A screw jack lifts the upper chamber of a furnace. This part holds the turning screw's bearings and the jack's outer tube. Datum: the screw's axis, z = 0 on the shelf that it stands on.

- Shelf: 15 mm steel, reaching 70 mm to front and rear of the axis, with a 37 mm hole. Four M8 screws on an 88 mm square come from below, through gearmotor and shelf, and reach 13 mm into the part.
- Ball bearing 6004 (20 x 42 x 12): underside at z = 0, kept in by the shelf.
- Thrust bearing 51204 (20 x 40 x 14): underside at z = 150; its upper race turns. A 32 mm collar on the screw ends at z = 172.
- Tube: 60 outside, 50 inside, threaded M60 x 1.5, lower end at z = 178.
- Load: the drive's peak of 15 kN, down on the thrust bearing. When the jack runs onto its upper stop, the tube pulls up as hard.
- Both bearings are greased from one point at the rear.
- 20 a year.

Two bearings and a thread must share one axis, which makes this a turned part. It starts as a sawn S235 billet, is bored from both ends and painted.

The lower 135 mm stay 120 mm square. The M8 holes lie 62 mm from the axis, outside the 58 mm radius of the round upper part, so they need the corners.

The thrust bearing sits on a shoulder with a 28 mm bore, the widest that bearing tables allow for a 51204. At 30 mm, 2 mm too wide, the lower race would not be fully backed under its balls; 28 mm still clears the 20 mm screw. 15 kN on the ring from 28 to 40 mm, 640 mm², give 23 MPa. Its seat grips only the lowest 4 mm; above that the bore opens to 41 mm, so the upper race turns freely.

At the foot, a 12 mm deep seat takes the ball bearing. The 36 mm bore above it leaves a 3 mm shoulder. One M6 grease port enters this bore between the bearings and serves both.

The tube stands on a shoulder at z = 178, in 16 mm of thread. An upward 15 kN on half of the thread's cylinder, π x 59 x 16 / 2 = 1,480 mm², gives 10 MPa.

CAD program (CadQuery, mm):

```python
"""Jack housing."""

import cadquery as cq

JACK_H = 198
JACK_BOLTS = [(x, y) for x in (-44, 44) for y in (-44, 44)]
PITCH = {8: 1.25}

SEAT_GRIP = 0.02  # interference of a bearing: in a housing from 30 across
SEAT = {"6004": 42 - SEAT_GRIP, "51204": 40 - SEAT_GRIP}
JACK_SEAT = 150
BILLET_R = 8


def turned(profile):
    """Revolves an outline of (r, z) about z."""
    return cq.Workplane("XZ").polyline(profile).close().revolve(360, (0, 0, 0), (0, 1, 0))


def stepped(z, *steps):
    """A stepped round from z; each step is (diameter, the z where it ends)."""
    profile = [(0, z)]
    for d, end in steps:
        profile += [(d / 2, z), (d / 2, end)]
        z = end
    return turned(profile + [(0, z)])


def lead_in(d, size):
    """Chamfers the mouth of a bore that runs up from z = 0."""
    return turned([(0, 0), (d / 2 + size, 0), (d / 2, size), (0, size)])


def tap(m, depth, at):
    """Blind threads up from z = 0; the core is drilled three pitches deeper."""
    core = round(m - PITCH[m] + 0.01, 1)
    threads = cq.Workplane("XY").pushPoints(at).circle(m / 2).extrude(depth)
    cores = cq.Workplane("XY").pushPoints(at).circle(core / 2).extrude(depth + 3 * PITCH[m])
    return threads.union(cores)


def grease_port(face, z):
    """M6 in the +Y face, and a passage on to the bore."""
    plane = cq.Workplane("XZ", origin=(0, face, z))
    return plane.circle(6 / 2).extrude(6).union(plane.circle(5 / 2).extrude(face))


body = (
    cq.Workplane("XY")
    .box(120, 120, 135, centered=(True, True, False))
    .edges("|Z")
    .fillet(BILLET_R)
    .union(turned([(0, 135), (58, 135), (58, 163), (36, JACK_H), (0, JACK_H)]))
)

bore = stepped(
    0,
    (SEAT["6004"], 12),
    (36, JACK_SEAT - 15),
    (28, JACK_SEAT),  # the widest that backs the 51204's lower race
    (SEAT["51204"], JACK_SEAT + 4),
    (41, JACK_SEAT + 14),
    (50, JACK_H - 20),
    (61, JACK_H - 16),
    (60, JACK_H),
)

result = (
    body.cut(bore)
    .cut(lead_in(SEAT["6004"], 0.5))
    .cut(tap(8, 18, JACK_BOLTS))
    .cut(grease_port(60, 120))
)
```
